Please design the cover that closes the left wheel's gear case and carries the wheel's outer bearing. Datum: the wheel's axle at the case's motor face; x towards the motor, z outward; mm.

The case's edge is at z 15.5: arcs of radius 18.4 about x 0 and 14.5 about x 49.5, with tangents; its mouth lies 1.5 inside. Screw bosses stand at (8,-20.5), (34,18.5) and (-21,-16). A 3 mm pivot pin passes at (51,21). A 3.2 mm peg at (50,-19) ends at z 17.5 and takes a 6 N spring.

Gear pins of 2 mm stand at x 19.5, to z 17.6, and x 34.5, to z 15.7. The gear on the axle has a 16 mm tip radius up to z 15; the one at x 34.5 ends at z 10.

The bush, 8 x 12 x 8, sits at z 15.6 to 23.6 and carries 13 N. A hollow wheel hub turns from z 20, its boss from z 24. We need 100,000 a year.

The cover is a 2 mm ABS plate, moulded, with the case's outline and ears for the screws, pivot and peg. Its hole at the peg supports the peg's free end against the spring.

The bush sits in a collar 15.4 mm across that ends at z 23.6, 0.4 mm short of the hub's boss. The seat is 11.94 mm wide for a light press. Most of its length tapers for the mould, so six small ribs there and a straight land at the outer end grip the bush.

The pin at x 34.5 barely reaches the plate. A boss therefore comes down to z 10.2 and holds it over 5 mm, just clear of the gear. Its hole is a short slot, since the other pin already fixes the distance.

A lapped edge enters the case by 1.5 mm to keep dust out. It stops at x 12, because nearer the axle it would touch the large gear.

The model, in CadQuery:

```python
"""Left case lid."""

import math
import cadquery as cq

DRAFT = 0.6
SMALL_CLEAR = 2.4
R = 150
TOP = 75
CASE_H = 15.5
LID_T = 2
FINE = 0.5
COARSE = 0.6
PINION_Z, WHEEL_TEETH, LAST_PINION_Z, OUTPUT_Z = 12, 48, 13, 52
SECOND_X = COARSE * (LAST_PINION_Z + OUTPUT_Z) / 2
FIRST_X = SECOND_X + FINE * (PINION_Z + WHEEL_TEETH) / 2
MOTOR_X = FIRST_X + FINE * (PINION_Z + WHEEL_TEETH) / 2
LAYERS = (3, 6.6, 10.2)  # where each gear's wheel begins
CASE_BIG, CASE_SMALL, CASE_WALL = 18.6, 14.7, 1.8
PIVOT, PEG, LUG = (51, -21), (50, 19), (-21, 16)
CASE_SCREWS, EAR_R = [(8, 20.5), (34, -18.5), LUG], 3.2
BUSH_OUT = 12
BUSH_L = 8
PEG_D = 3.4


def slope(height):
    """How far a drafted wall leans over this height."""
    return abs(height) * math.tan(math.radians(DRAFT))


def slot(start, end, width, z):
    dx, dy = end[0] - start[0], end[1] - start[1]
    middle = ((start[0] + end[0]) / 2, (start[1] + end[1]) / 2, z)
    plane = cq.Plane(origin=middle, xDir=(dx, dy, 0), normal=(0, 0, 1))
    return cq.Workplane(plane).slot2D(math.hypot(dx, dy) + width, width)


def belt(r0, r1, length, z):
    """Two circles, at the origin and at length along x, and the tangents between them."""
    angle = math.acos((r0 - r1) / length)
    x0, y0 = r0 * math.cos(angle), r0 * math.sin(angle)
    x1, y1 = r1 * math.cos(angle), r1 * math.sin(angle)
    return (
        cq.Workplane("XY", origin=(0, 0, z))
        .moveTo(x0, y0)
        .threePointArc((-r0, 0), (x0, -y0))
        .lineTo(length + x1, -y1)
        .threePointArc((length + r1, 0), (length + x1, y1))
        .close()
    )


def pins(points, d, z0, z1):
    return cq.Workplane("XY", origin=(0, 0, z0)).pushPoints(points).circle(d / 2).extrude(z1 - z0)


def post(x, d, z0, z1):
    """A drafted boss, d across at z1 and wider at z0."""
    return cq.Workplane(
        obj=cq.Solid.makeCone(
            d / 2 + slope(z1 - z0), d / 2, abs(z1 - z0), cq.Vector(x, 0, z0), cq.Vector(0, 0, z1 - z0)
        )
    )


def case_ears(side):
    """Webs from the case to the pivot, the spring's peg and the screws."""
    ears = pins(handed([LUG], side), 2 * EAR_R, CASE_H, CASE_H + LID_T)
    for (x, y), root, width in (
        (PIVOT, (MOTOR_X - 3, -8), 7),
        (PEG, (PEG[0], 8), 2 * EAR_R),
        (LUG, (-8, 6), 4),
        *((p, (p[0], p[1] / 2), 2 * EAR_R) for p in CASE_SCREWS[:2]),
    ):
        ears = ears.union(slot((root[0], -side * root[1]), (x, -side * y), width, CASE_H).extrude(LID_T))
    return ears


def handed(points, side):
    return [(x, -side * y) for x, y in points]


side = 1

top = CASE_H + LID_T
lid = belt(CASE_BIG - 0.15, CASE_SMALL - 0.15, MOTOR_X, CASE_H).extrude(LID_T).union(case_ears(side))

# lapped edge
inner = (CASE_BIG - CASE_WALL, CASE_SMALL - CASE_WALL)
lap = (
    belt(*inner, MOTOR_X, CASE_H - 1.5)
    .extrude(1.5)
    .cut(belt(inner[0] - 1.1, inner[1] - 1.1, MOTOR_X, CASE_H - 1.5).extrude(1.5))
    .intersect(cq.Workplane("XY", origin=(12, 0, 0)).box(R - 12, 2 * R, TOP, centered=(False, True, False)))
)
lid = lid.union(lap).union(post(0, BUSH_OUT + 3.4, top, CASE_H + BUSH_L + 0.1))

# six ribs in the taper and a straight land grip the bush
seat, land = BUSH_OUT / 2 - 0.03, CASE_H + BUSH_L - 2.4
ribs = (
    cq.Workplane("XY", origin=(0, 0, CASE_H + 0.6))
    .polarArray((seat - 0.01 + BUSH_OUT) / 2, 0, 360, 6)
    .rect(BUSH_OUT - seat + 0.01, 0.6)
    .extrude(land - CASE_H - 0.6)
)
bore = (
    cq.Workplane("XZ")
    .polyline([(0, CASE_H), (seat + 0.25, CASE_H), (seat, land), (seat, TOP), (0, TOP)])
    .close()
    .revolve(360, (0, 0, 0), (0, 1, 0))
    .cut(ribs)
)
lid = lid.cut(bore)

lid = lid.union(post(FIRST_X, 5, CASE_H, LAYERS[2]))
# slotted, for the scatter of the pins' distance
lid = lid.cut(
    slot((FIRST_X - 0.2, 0), (FIRST_X + 0.2, 0), 2.2, LAYERS[2]).extrude(16 - LAYERS[2], taper=DRAFT)
)
lid = lid.union(pins([(SECOND_X, 0)], 4.6, top, top + 1.5))
lid = lid.cut(pins([(SECOND_X, 0)], 2.12, CASE_H, 17.9))
lid = lid.cut(pins(handed([PIVOT], side), 3.2, CASE_H, top))
lid = lid.cut(pins(handed([PEG], side), PEG_D, CASE_H, top))
lid = lid.cut(pins(handed(CASE_SCREWS, side), SMALL_CLEAR, CASE_H, top))

result = lid
```
